- Carries and turns the friction roller of a pipe rotator. Datum: middle of the roller's tread; rear is positive.
- Roller: bore 25 mm from −27.5 to 49.5, keyway for an 8 × 7 key. An M8 set screw at 40 presses on the key and keeps the roller from sliding along the shaft.
- Reducer: hollow shaft, bore 25 mm, from 79 to 171, same keyway. Treat its support as central, at 125.
- Front support: a swivelling ball, bore 14 mm and 19 wide, centred at −68. It turns with the shaft and must be clamped to it.
- Forces on the roller: 3.6 kN down and up to 1.3 kN sideways. Torque 105 N m, 130 at most.
- Two million turns, in both directions.
- The shaft must not creep out of the reducer.
- The deck's front edge is at −110.
- 300 a year, in workshop dust.

Rotating bending decides this shaft. The roller's forces add up to 3.8 kN, of which the front ball takes 3.8 × 125/193 = 2.5 kN. At the stub's shoulder, 9.5 mm from the ball's middle, the neck is 13.37 mm across: 23.4 N m / 235 mm³ = 100 MPa. The notch roughly doubles that, so I use 42CrMo4, with an endurance limit of about 275 MPa, and a 0.8 mm radius in the undercut.

A 32 mm collar from 49.5 to 79 spaces roller and reducer, and both sit against it. Behind the reducer a groove at 173.8 takes a retaining ring, with room for a 2 mm washer and 0.8 of play.

In front, an M14 thread clamps the ball against the shoulder. The two milled keyways are 56 long and 4 deep. Beside the roller's, the shaft sees up to 168 N m / 1530 mm³ = 110 MPa, reckoned on the full round. The keyway roughly doubles that too, to 220 MPa against the 275. So this is the weakest place, ahead of the stub with 200, and it is to be tested.

After turning, the three seats are ground to size, between centres. So both ends have a centre hole, 60° and 5 mm wide; with one in the rear end only, the grinder's front centre would have no seat. The stub's end face is 11 mm across inside its chamfer, which leaves 3 mm all round the hole.

The model, in OpenSCAD:

```openscad
// Drive shaft.

$fn = 96;

LEAD_IN = 0.5;
BACKING = [25, 35, 2];  // DIN 988 support washer: bore, outside, thickness
CENTRE_D = 5;  // centre hole in each end, for grinding the seats
CENTRE_ANGLE = 60;
ROLLER_W = 55;
ROLLER_BOSS_L = 22;
ROLLER_BACK = ROLLER_W / 2 + ROLLER_BOSS_L;
SUPPORT_Y = -68;
STUB_THREAD = 14;
BALL_W = 19;
NUT_H = 12.8;  // ISO 4032, M14
WASHER_T = 2.5;  // ISO 7089, M14
DRIVE_Y = 125;
HOLLOW_L = 92;
SHAFT_BORE = 25;
SHAFT_D = 24.98;
STUB_D = 13.97;
COLLAR_D = 32;
END_CHAMFER = 1;
UNDERCUT_R = 0.8;  // DIN 509 E at each shoulder
UNDERCUT_DEPTH = 0.3;
UNDERCUT_W = 2.5;
UNDERCUT_ANGLE = 15;
UNDERCUT_RAMP = UNDERCUT_DEPTH / tan(UNDERCUT_ANGLE);
GROOVE_D = 23.9;  // groove to DIN 471
GROOVE_W = 1.3;
RING_LAND = 4;
END_PLAY = 0.8;
STUB_RELIEF_D = 11;
STUB_RELIEF_W = 4;
STUB_CHAMFER = 1.5;
KEY_W = 8;
KEY_H = 7;
KEY_L = 56;
KEY_DEPTH = 4;
KEY_YS = [16, DRIVE_Y];
STUB_SHOULDER = SUPPORT_Y + BALL_W / 2;
THREAD_END = SUPPORT_Y - BALL_W / 2;
NUT_Y = THREAD_END - WASHER_T;  // the nut clamps the ball to the shoulder, and goes on with thread locker
SHAFT_TIP = NUT_Y - NUT_H - STUB_CHAMFER;
COLLAR_BACK = DRIVE_Y - HOLLOW_L / 2;
SHAFT_GROOVE = DRIVE_Y + HOLLOW_L / 2 + BACKING[2] + END_PLAY;
SHAFT_END = SHAFT_GROOVE + GROOVE_W + RING_LAND;

relief_end = THREAD_END + STUB_RELIEF_W;
groove_end = SHAFT_GROOVE + GROOVE_W;
centre_depth = CENTRE_D / 2 / tan(CENTRE_ANGLE / 2);

// Corners of the neck from the seat to the shoulder, with the fillet at its root.
function neck_points(seat, shoulder, side) =
    let (neck = seat / 2 - UNDERCUT_DEPTH)
    [
        [seat / 2, shoulder + side * UNDERCUT_W],
        [neck, shoulder + side * (UNDERCUT_W - UNDERCUT_RAMP)],
        for (a = [0 : 15 : 90])
            [neck + UNDERCUT_R * (1 - cos(a)), shoulder + side * UNDERCUT_R * (1 - sin(a))]
    ];

// Corners of the neck at a shoulder, toward +z; side is the way from the shoulder along the seat.
function undercut(seat, shoulder, side) =
    let (points = neck_points(seat, shoulder, side), last = len(points) - 1)
    side < 0 ? points : [for (i = [last : -1 : 0]) points[i]];

function run(diameter, start, end) = [[diameter / 2, start], [diameter / 2, end]];

// Half the section of the shaft, as [radius, z] corners.
module half_section() {
    polygon(concat(
        [
            [0, SHAFT_TIP + centre_depth],
            [CENTRE_D / 2, SHAFT_TIP],
            [STUB_THREAD / 2 - STUB_CHAMFER, SHAFT_TIP]
        ],
        run(STUB_THREAD, SHAFT_TIP + STUB_CHAMFER, THREAD_END),
        run(STUB_RELIEF_D, THREAD_END, relief_end),
        [[STUB_D / 2, relief_end]],
        undercut(STUB_D, STUB_SHOULDER, -1),
        [
            [SHAFT_D / 2 - END_CHAMFER, STUB_SHOULDER],
            [SHAFT_D / 2, STUB_SHOULDER + END_CHAMFER]
        ],
        undercut(SHAFT_D, ROLLER_BACK, -1),
        [[COLLAR_D / 2 - LEAD_IN, ROLLER_BACK]],
        run(COLLAR_D, ROLLER_BACK + LEAD_IN, COLLAR_BACK - LEAD_IN),
        [[COLLAR_D / 2 - LEAD_IN, COLLAR_BACK]],
        undercut(SHAFT_D, COLLAR_BACK, 1),
        [[SHAFT_D / 2, SHAFT_GROOVE]],
        run(GROOVE_D, SHAFT_GROOVE, groove_end),
        run(SHAFT_D, groove_end, SHAFT_END - END_CHAMFER),
        [
            [SHAFT_D / 2 - END_CHAMFER, SHAFT_END],
            [CENTRE_D / 2, SHAFT_END],
            [0, SHAFT_END - centre_depth]
        ]
    ));
}

module keyway() {
    rotate([90, 0, 90])
        linear_extrude(KEY_H)
            hull()
                for (side = [-1, 1])
                    translate([0, side * (KEY_L - KEY_W) / 2])
                        circle(d = KEY_W);
}

difference() {
    rotate_extrude() half_section();
    for (y = KEY_YS)
        translate([SHAFT_BORE / 2 - KEY_DEPTH, 0, y]) keyway();
}
```
